The middle layer of a micro servo's body, 28 x 13.2 mm in plan, joins two covers with 1.2 mm walls at z = 6.5 and 19.6 (z from the servo's underside, x from its middle). From below it takes a 10 x 12 x 15 mm motor at x = -6.25 with a 4 mm front boss, a 9 mm square sensor, 4 high, at x = 7 with a 1.5 mm shaft and 1.5 mm cut off its two corners at the +x end, both mounted at z = 16.9, a board 12.5 x 10.4 mm from x = 0.1 with its top at 11.9, notched round the two screw bosses at its end, and a lead of three 1.1 mm cores at z = 8; four 1.4 mm screws pass at x = ±12.3, y = ±4.85. Four fingers of the lower cover reach up inside the long walls to z = 11; they locate that cover and back the board. Above, it holds 1.2 mm pins at x = -0.25 and -6.85 for wheels starting at z = 18.15 and 20.4, each recessed 0.4 mm from below, 2.8 mm across, round its pin, the lower one 10.3 mm across and driven by the motor's pinion up to z = 19.15, and for a third above the lower one, 10.6 mm across, from z = 21.6 to 23.7, and on the sensor's axis it supports an output gear with a 3.56 mm bore, 2 deep from z = 23.9, against 45 N sideways; 200,000 a year.

Parts enter from both sides, so the case is cored from both ends to a 1.1 mm deck. It is moulded in ABS with 0.5° of draft on most walls.

The far pin is 0.6 mm from the motor axis. A hood over the motor pinion carries it, cut open toward the lower wheel. Both pin seats are blind, with three crush ribs that hold the pin upright for assembly.

The output gear turns on a 3.5 mm post, through which the sensor shaft passes freely. Standing free, the post would see 45 N x 6.85 mm at its foot, about 71 MPa, too much for ABS. Three ribs up to z = 23.4 carry it.

A hole in the deck centres the motor by its boss. Ribs below surround the can and centre the sensor, and four beside the sensor end as ledges for the board. Lips locate the upper cover; the far ones stop at z = 20.25, under the far pin's wheel. The lead's notch ends at z = 8.45, so that a tongue on the lower cover can pinch the cores.

The model, in CadQuery:

```python
"""Middle case."""

import math
import cadquery as cq


class Gear:
    def __init__(self, module, teeth, shift, addendum, dedendum, thinning):
        self.module, self.teeth, self.shift = module, teeth, shift
        self.addendum, self.dedendum, self.thinning = addendum, dedendum, thinning


LENGTH, WIDTH, CORNER_R = 28, 13.2, 1
WALL = 1.2
DRAFT, SHUT_OFF = 0.5, 4
LOWER_SEAM, UPPER_SEAM = 6.5, 19.6
LIP_H, LIP_PLAY, LIP_DRAFT = 0.9, 0.05, 2  # lips of the middle case and fingers of the bottom cover locate the covers; play on each side
LIP_SIDE_X, LIP_END_Y = (3.7, 9.3), 2
RIB, ROOM_CORNER_R, INSIDE_R = 1.2, 0.38, 0.25
LEAD_IN, TIP_CHAMFER = 0.2, 0.3  # at the mouths of holes, and on the tips that enter them
SCREW_X, SCREW_Y = 12.3, 4.85
SCREW_HOLE = 1.5
BOSS_R = 1.7
SCREWS = [(sx * SCREW_X, sy * SCREW_Y) for sx in (-1, 1) for sy in (-1, 1)]
SCREW_WAIST = (LOWER_SEAM + UPPER_SEAM) / 2  # the holes of the middle case taper from both ends to here
MOTOR_PINION, WHEEL_1 = Gear(0.3, 7, 0.4, 0.95, 1.25, 0), Gear(0.3, 33, -0.4, 1, 1.2, 0.15)
PINION_1, WHEEL_2 = Gear(0.4, 7, 0.5, 0.85, 1.2, 0), Gear(0.4, 26, -0.5, 1, 1, 0.1)
PINION_2, WHEEL_3 = Gear(0.4, 8, 0.25, 0.9, 1.15, 0.04), Gear(0.4, 25, -0.25, 0.95, 1.1, 0.04)
PINION_3, OUTPUT_WHEEL = Gear(0.5, 8, 0.3, 1, 1.1, 0.02), Gear(0.5, 21, -0.3, 0.75, 1.1, 0.04)
MESHES = [(MOTOR_PINION, WHEEL_1), (PINION_1, WHEEL_2), (PINION_2, WHEEL_3), (PINION_3, OUTPUT_WHEEL)]
CENTRES = [pinion.module * (pinion.teeth + wheel.teeth) / 2 for pinion, wheel in MESHES]
OUTPUT_X = 7
MIDDLE_X = OUTPUT_X - CENTRES[3]
FAR_X = MIDDLE_X - CENTRES[1]
MOTOR_X = MIDDLE_X - CENTRES[0]
DECK_UNDER, DECK_TOP, END_PLAY = 16.9, 18, 0.15
GEAR_1_Z = DECK_TOP + END_PLAY
GEAR_2_Z = 20.4
OUTPUT_Z = 23.9
WHEEL_1_H = 1
SEAT_D = 2.5
SEAT_H = 0.4
PIN_D = 1.2
PIN_GRIP = 0.01
CRUSH_RIB_D, PIN_RIB_CRUSH = 0.3, 0.03  # three ribs in each lower seat grip the pin even where the hole comes out large
MIDDLE_PIN_Z = 17.35
FAR_PIN_Z = 19.7
HOOD_R, HOOD_UNDER, HOOD_TOP = 3.1, GEAR_1_Z + WHEEL_1_H + END_PLAY, GEAR_2_Z - END_PLAY  # hood over the motor pinion; it carries the far pin
POST_D = 3.5
POST_JOURNAL_H = 2
POST_TOP, POST_RIB_R, POST_RIB_TOP = OUTPUT_Z + POST_JOURNAL_H, 5, 23.4
POST_RIB_W, POST_RIB_TOP_R, POST_RIB_BLEND = 2, 2.5, 0.45  # three ribs rise from the deck and blend into the post under the output wheel
MOTOR_D = 12
MOTOR_FLATS = 10
MOTOR_BOSS_D = 4
MOTOR_BOSS_H = 0.7
PILOT_PLAY, MOTOR_GAP = 0.03, 0.1  # the front boss centres the motor; its can has a gap for glue all round
POT_SIDE = 9
POT_H = 4
POT_GAP = 0.05
POT_FOOT_H = 1
POT_SHAFT_D = 1.5
POT_PLAY = 0.12
BOARD_X0 = 0.1
BOARD_PLAY = 0.1
BOARD_TOP = DECK_UNDER - POT_H - POT_FOOT_H
FINGER_Y = 4.15
LEAD_Z = 8
LEAD_NOTCH_W, LEAD_NOTCH_H = 3.5, 0.9  # it squeezes the cores by 18%, which relieves their solder joints


def lean(height, angle=DRAFT):
    return height * math.tan(math.radians(angle))


def drafted(sketch, start, end, angle=DRAFT):
    """A boss or pocket that has the sketch's size at height start and narrows toward height end."""
    return cq.Workplane("XY", origin=(0, 0, start)).placeSketch(sketch).extrude(end - start, taper=angle)


def discs(d, *places):
    return cq.Sketch().push(list(places)).circle(d / 2)


def bars(*spans):
    """Rectangles given as (x0, x1, y0, y1)."""
    sketch = cq.Sketch()
    for x0, x1, y0, y1 in spans:
        sketch = sketch.push([((x0 + x1) / 2, (y0 + y1) / 2)]).rect(abs(x1 - x0), abs(y1 - y0))
    return sketch


def outline():
    """The plan of the case."""
    return cq.Sketch().rect(LENGTH, WIDTH).vertices().fillet(CORNER_R)


def room(z, inset, boss_r, corner_r):
    """The plan of the inside at height z, between the four screw bosses."""
    x, y = LENGTH / 2 - inset, WIDTH / 2 - inset
    boss_x, boss_y = SCREW_X - boss_r, SCREW_Y - boss_r
    k = math.sqrt(0.5)
    bulge = corner_r * (1 - k)
    # Start, middle and end of each arc
    quarter = [
        (x, boss_y - corner_r), (x - bulge, boss_y - bulge), (x - corner_r, boss_y),
        (SCREW_X, boss_y), (SCREW_X - k * boss_r, SCREW_Y - k * boss_r), (boss_x, SCREW_Y),
        (boss_x, y - corner_r), (boss_x - bulge, y - bulge), (boss_x - corner_r, y),
    ]
    half = quarter + [(-px, py) for px, py in reversed(quarter)]
    points = half + [(-px, -py) for px, py in half]
    plan = cq.Workplane("XY", origin=(0, 0, z)).moveTo(*points[-1])
    for start, middle, end in zip(points[::3], points[1::3], points[2::3]):
        plan = plan.lineTo(*start).threePointArc(middle, end)
    return plan.close().val()


def core(inset, boss_r, start, end):
    """The drafted inside from height start to height end, where its edge is rounded."""
    narrowing = lean(abs(end - start))
    plans = [
        room(start, inset, boss_r, ROOM_CORNER_R),
        room(end, inset + narrowing, boss_r + narrowing, ROOM_CORNER_R - narrowing),
    ]
    solid = cq.Workplane(obj=cq.Solid.makeLoft(plans, True))
    return solid.faces(">Z" if end > start else "<Z").edges().fillet(INSIDE_R)


def funnel(x, y, z, d, way, size=LEAD_IN):
    """The lead-in at the mouth of a hole that runs up (way = 1) or down (-1) from z."""
    cone = cq.Solid.makeCone(d / 2 + size, d / 2 - 0.1, size + 0.1, cq.Vector(x, y, z), cq.Vector(0, 0, way))
    return cq.Workplane(obj=cone)


def tip_radius(gear):
    return gear.module * (gear.teeth / 2 + gear.shift + gear.addendum)


def wheel_1_room(top):
    """The room in which the first wheel goes down past the hood."""
    flare = lean(top - DECK_TOP, SHUT_OFF)
    return drafted(discs(2 * (tip_radius(WHEEL_1) + END_PLAY + flare), (MIDDLE_X, 0)), top, DECK_TOP, SHUT_OFF)


def motor_scoops(end):
    """What the motor's can takes out of the two far screw bosses, from the lower seam to height end."""
    can = drafted(discs(MOTOR_D + 2 * (MOTOR_GAP + lean(abs(end - LOWER_SEAM))), (MOTOR_X, 0)), LOWER_SEAM, end)
    corners = bars(*[(-SCREW_X, BOSS_R + 0.5 - SCREW_X, s * (SCREW_Y - BOSS_R - 0.5), s * WIDTH / 2) for s in (-1, 1)])
    return can.intersect(drafted(corners, LOWER_SEAM, end, 0))


def lead_notch():
    height = LEAD_Z + LEAD_NOTCH_H / 2 - LOWER_SEAM
    half = LEAD_NOTCH_W / 2 + lean(height, SHUT_OFF)
    return drafted(bars((LENGTH / 2 - 1.3 * WALL, LENGTH / 2 + WALL, -half, half)), LOWER_SEAM, LOWER_SEAM + height, SHUT_OFF)


top_inset = WALL + lean(UPPER_SEAM - LOWER_SEAM)
in_wall_x, in_wall_y = (LENGTH - WALL) / 2, (WIDTH - WALL) / 2
case = drafted(outline(), LOWER_SEAM, UPPER_SEAM)

# Cored from both ends to the gear deck
case = case.cut(core(WALL, BOSS_R, LOWER_SEAM, DECK_UNDER))
case = case.newObject(case.faces("<Z").val().innerWires()[0].Edges()).chamfer(LEAD_IN)
case = case.union(drafted(discs(2 * BOSS_R, *[(x, y) for x, y in SCREWS if x < 0]), LOWER_SEAM, LOWER_SEAM + LEAD_IN, 0))
case = case.cut(motor_scoops(DECK_UNDER))
case = case.cut(core(top_inset, BOSS_R + 0.1, UPPER_SEAM, DECK_TOP))

# Lips that locate the gear cover; the far ones stay under the second wheel
x, y = (size / 2 - WALL - LIP_PLAY + lean(UPPER_SEAM - DECK_TOP, LIP_DRAFT) for size in (LENGTH, WIDTH))
for sx, top in ((-1, HOOD_TOP), (1, UPPER_SEAM + LIP_H)):
    sides = [(sx * LIP_SIDE_X[0], sx * LIP_SIDE_X[1], sy * (y - RIB), sy * y) for sy in (-1, 1)]
    lips = drafted(bars(*sides, (sx * (x - RIB), sx * x, -LIP_END_Y, LIP_END_Y)), DECK_TOP, top, LIP_DRAFT)
    case = case.union(lips.faces(">Z").edges().chamfer(LEAD_IN))

# Ribs and partition of the motor pocket
near, far, flat = MOTOR_X + MOTOR_D / 2 + MOTOR_GAP, MOTOR_X - MOTOR_D / 2 - MOTOR_GAP, MOTOR_FLATS / 2 + MOTOR_GAP
pocket = [(MOTOR_X + dx - RIB / 2, MOTOR_X + dx + RIB / 2, s * flat, s * in_wall_y) for dx in (-2, 2) for s in (-1, 1)]
case = case.union(drafted(bars(*pocket, (-in_wall_x, far, -RIB / 2, RIB / 2)), DECK_UNDER, LOWER_SEAM + 1.5))
case = case.union(drafted(bars((near, near + RIB, -in_wall_y, in_wall_y)), DECK_UNDER, DECK_UNDER - POT_H))

# Ribs that centre and key the potentiometer; those at the sides end as ledges for the board
side = POT_SIDE / 2 + POT_GAP
ledges = [(OUTPUT_X + dx - RIB / 2, OUTPUT_X + dx + RIB / 2, s * side, s * in_wall_y) for dx in (-2, 2) for s in (-1, 1)]
case = case.union(drafted(bars(*ledges), DECK_UNDER, BOARD_TOP + BOARD_PLAY))
keys = bars((near + RIB / 2, OUTPUT_X - side, -RIB / 2, RIB / 2), (OUTPUT_X + side, in_wall_x, -RIB / 2, RIB / 2))
case = case.union(drafted(keys, DECK_UNDER, DECK_UNDER - POT_H / 2))

# Guides for the board's end and for the fingers of the bottom cover
stop = BOARD_X0 - BOARD_PLAY
guides = drafted(bars(*[(stop - RIB, stop, s * FINGER_Y, s * in_wall_y) for s in (-1, 1)]), DECK_UNDER, LOWER_SEAM + 0.5)
case = case.union(guides.faces("<Z").edges().fillet(TIP_CHAMFER))

# Hood over the motor pinion, open toward the first wheel
case = case.union(drafted(discs(2 * HOOD_R, (MOTOR_X, 0)), DECK_TOP, HOOD_TOP, 1))
case = case.union(drafted(discs(SEAT_D, (FAR_X, 0)), HOOD_TOP, GEAR_2_Z + SEAT_H, 3))
case = case.cut(wheel_1_room(GEAR_2_Z + SEAT_H))
pilot = discs(MOTOR_BOSS_D + PILOT_PLAY, (MOTOR_X, 0))
case = case.cut(drafted(pilot, DECK_UNDER, DECK_UNDER + MOTOR_BOSS_H, 0))
case = case.cut(drafted(pilot, DECK_UNDER + MOTOR_BOSS_H, HOOD_UNDER))
case = case.cut(funnel(MOTOR_X, 0, DECK_UNDER, MOTOR_BOSS_D + PILOT_PLAY, 1))

# Seats of the gear pins
case = case.union(drafted(discs(SEAT_D, (MIDDLE_X, 0)), DECK_TOP, GEAR_1_Z + SEAT_H, 3))
for x, floor, top in ((MIDDLE_X, MIDDLE_PIN_Z, GEAR_1_Z + SEAT_H), (FAR_X, FAR_PIN_Z, GEAR_2_Z + SEAT_H)):
    seat = cq.Workplane("XY", origin=(x, 0, floor))
    crush_ribs = (
        seat.polarArray((PIN_D + CRUSH_RIB_D) / 2 - PIN_RIB_CRUSH, 0, 360, 3)
        .circle(CRUSH_RIB_D / 2)
        .extrude(top - floor, combine=False)
    )
    hole = cq.Workplane("XY", origin=(x, 0, floor)).circle((PIN_D - PIN_GRIP) / 2).extrude(top - floor)
    case = case.cut(hole.cut(crush_ribs))
    case = case.cut(funnel(x, 0, top, PIN_D - PIN_GRIP, -1, LEAD_IN / 2))

# Ribbed post: the output gear turns on its top, and the sensor shaft passes freely through it
case = case.union(drafted(discs(POST_D + 2 * lean(OUTPUT_Z - DECK_TOP), (OUTPUT_X, 0)), DECK_TOP, OUTPUT_Z))
case = case.union(drafted(discs(POST_D, (OUTPUT_X, 0)), OUTPUT_Z, POST_TOP, 0))
case = case.faces(">Z").edges().chamfer(TIP_CHAMFER)
levels = [(z, r, POST_RIB_W / 2 - lean(z - DECK_TOP)) for z, r in ((DECK_TOP, POST_RIB_R), (UPPER_SEAM + LIP_H, POST_RIB_R), (POST_RIB_TOP, POST_RIB_TOP_R))]
sections = [
    cq.Wire.makePolygon(
        [cq.Vector(POST_D / 4, -half, z), cq.Vector(r, -half, z), cq.Vector(r, half, z), cq.Vector(POST_D / 4, half, z)],
        close=True,
    )
    for z, r, half in levels
]
rib = cq.Workplane(obj=cq.Solid.makeLoft(sections, True))
for angle in (-90, 0, 90):
    case = case.union(rib.rotate((0, 0, 0), (0, 0, 1), angle).translate((OUTPUT_X, 0, 0)))
case = (
    case.edges("%CIRCLE")
    .filter(lambda e: abs(e.Center().z - POST_RIB_TOP) < 0.01)
    .fillet(POST_RIB_BLEND)
)
mouth = POT_SHAFT_D + POT_PLAY + 2 * lean(POST_TOP - DECK_UNDER)
case = case.cut(drafted(discs(mouth, (OUTPUT_X, 0)), DECK_UNDER, POST_TOP))
case = case.cut(funnel(OUTPUT_X, 0, DECK_UNDER, mouth, 1))

# Screw holes
mouths = discs(SCREW_HOLE + 2 * lean(SCREW_WAIST - LOWER_SEAM), *SCREWS)
case = case.cut(drafted(mouths, LOWER_SEAM, SCREW_WAIST))
case = case.cut(drafted(mouths, UPPER_SEAM, SCREW_WAIST))

# Notch for the lead, under the sealant
case = case.cut(lead_notch())

result = case
```
